Four identical road wheels carry a small toy car on hard indoor floors, which makes 200,000 wheels a year. A child of eight pushes them onto the axles by hand, without tools.

All sideways sizes are from the car's centreline. The axle is plain 2 mm steel with chamfered ends at ±34 mm, and its centre runs 16.75 mm above the floor. The deck's edge is at ±19 mm, 1.1 to 2.5 mm above the axle's centre, and the wheel should run against it to limit side float. Decoration at the nose reaches ±23 mm, and the wheel's rim must stay outside that. Nothing may pass ±41 mm.

The whole car weighs 0.93 N. The floor can put at most 0.006 N·m on a wheel before the tread slips.

The axle's height fixes the diameter at 33.5 mm. I put the 12 mm wide rim from 24 to 36 mm, 1 mm clear of the decoration, and run a 4.6 mm hub inward to 19.2 mm, so the deck limits float to 0.2 mm a side.

PP is cheap and tolerates a press fit without cracking. The mould parts in the middle of a 1.4 mm web, so both faces draw freely. Three open tubes of 9.4 mm bore join hub to rim as spokes. Sixty round ribs form the tread.

A grip along the whole hub would be too stiff for a child. Only 2.4 mm of the bore is tight, at 1.95 mm. The rest narrows from 2.25 mm and guides the axle. I estimate 60 N to push it on, to be tested. The outer end is closed by a small domed cap. Friction alone keeps the wheel on, and PP relaxes with time.

The part in build123d (millimetres):

```python
"""Wheel. The builder pushes it on with about 60 N.
Z runs along the axle, away from the car; Z = 0 is the middle of the rim, 30 mm from the car's centreline."""

import functools
from math import cos, pi, sin, sqrt
from build123d import *

DRAFT = 0.6
WALL = 1.4
WHEEL_D, WHEEL_W, TRACK = 33.5, 12, 60
TREAD_RIBS, TREAD_R, GROOVE_R, RIM_T = 60, 0.6, 0.35, 2
TUBE_R, TUBE_BORE, TUBE_WALL = 8.6, 9.4, 1.4
HUB_D, HUB_END = 4.6, 19.2  # the hubs end beside the deck's edges
HUB_GRIP, HUB_MOUTH = 2.4, 2.25  # only the end of the bore grips; the rest guides
HUB_CAP = (3.4, 0.7)
AXLE_L = 68
AXLE_POINT = 0.3
BORE = 1.95
CUT = Mode.SUBTRACT


def drafted(sketch, start, end, mode=Mode.ADD, lean=DRAFT):
    """Extrudes a sketch from the height start to the height end, narrowing by the draft."""
    base = Plane((0, 0, start), x_dir=(1, 0, 0), z_dir=(0, 0, end - start))
    for face in sketch.faces():
        with BuildPart() as feature:
            extrude(face.moved(Pos(0, 0, start)), abs(end - start), dir=base.z_dir)
            if lean:
                draft(feature.faces().filter_by(Plane.XY, reverse=True), base, lean)
        add(feature.part, mode=mode)


def boss(d, start, end, mode=Mode.ADD, lean=DRAFT):
    with BuildSketch() as plan:
        Circle(d / 2)
    drafted(plan.sketch, start, end, mode, lean)


def hole(d, start, end):
    boss(d, start, end, CUT, lean=0)


def lead_in(d, z, way):
    """Chamfers the mouth of a bore at the height z; way points into the bore."""
    boss(d + 2 * AXLE_POINT, z, z + way * AXLE_POINT, CUT, lean=45)


def tread_outline():
    """Round ribs with round grooves between them."""
    rib, half = WHEEL_D / 2 - TREAD_R, pi / TREAD_RIBS
    groove = rib * cos(half) + sqrt((TREAD_R + GROOVE_R) ** 2 - (rib * sin(half)) ** 2)
    flank = Vector(rib, 0) + (Vector(groove * cos(half), groove * sin(half)) - Vector(rib, 0)) * TREAD_R / (TREAD_R + GROOVE_R)
    before, pitch = Vector(flank.X, -flank.Y), 360 / TREAD_RIBS
    with BuildSketch() as outline:
        with BuildLine():
            for turn in (k * pitch for k in range(TREAD_RIBS)):
                RadiusArc(before.rotate(Axis.Z, turn), flank.rotate(Axis.Z, turn), -TREAD_R)
                RadiusArc(flank.rotate(Axis.Z, turn), before.rotate(Axis.Z, turn + pitch), GROOVE_R)
        make_face()
    return outline.sketch


@functools.cache
def wheel_half():
    """From the middle of the web to one face: rim, three tubes and hub."""
    half, rim = WHEEL_W / 2, WHEEL_D / 2 - RIM_T
    with BuildSketch() as pockets:
        Circle(rim)
        Circle(HUB_D / 2 + 0.2, mode=CUT)
        with PolarLocations(TUBE_R, 3):
            Circle(TUBE_BORE / 2 + TUBE_WALL + 0.2, mode=CUT)
        fillet(pockets.vertices(), 0.6)
    with BuildPart() as body:
        drafted(tread_outline(), 0, half)
        drafted(pockets.sketch, half, WALL / 2, CUT)
        with PolarLocations(TUBE_R, 3):
            boss(TUBE_BORE, half, 0, CUT)
            lead_in(TUBE_BORE - 0.02, half, -1)
        with BuildSketch(Plane.XZ) as edge:
            with Locations((WHEEL_D / 2 + 0.1, half + 0.1)):
                Rectangle(1.1, 1.1, rotation=45)
        revolve(edge.sketch, Axis.Z, mode=CUT)
    return body.part


half, hub_end, axle_end = WHEEL_W / 2, HUB_END - TRACK / 2, (AXLE_L - TRACK) / 2
with BuildPart() as wheel:
    add(wheel_half())
    mirror(about=Plane.XY)
    boss(HUB_D, -half, hub_end)
    boss(HUB_CAP[0], half, half + HUB_CAP[1])
    fillet(wheel.edges().group_by(Axis.Z)[-1], 0.6)
    hole(BORE, axle_end, axle_end - HUB_GRIP)
    boss(HUB_MOUTH, hub_end, axle_end - HUB_GRIP, CUT, lean=0.5)
    lead_in(HUB_MOUTH - 0.02, hub_end, 1)

result = wheel.part
```
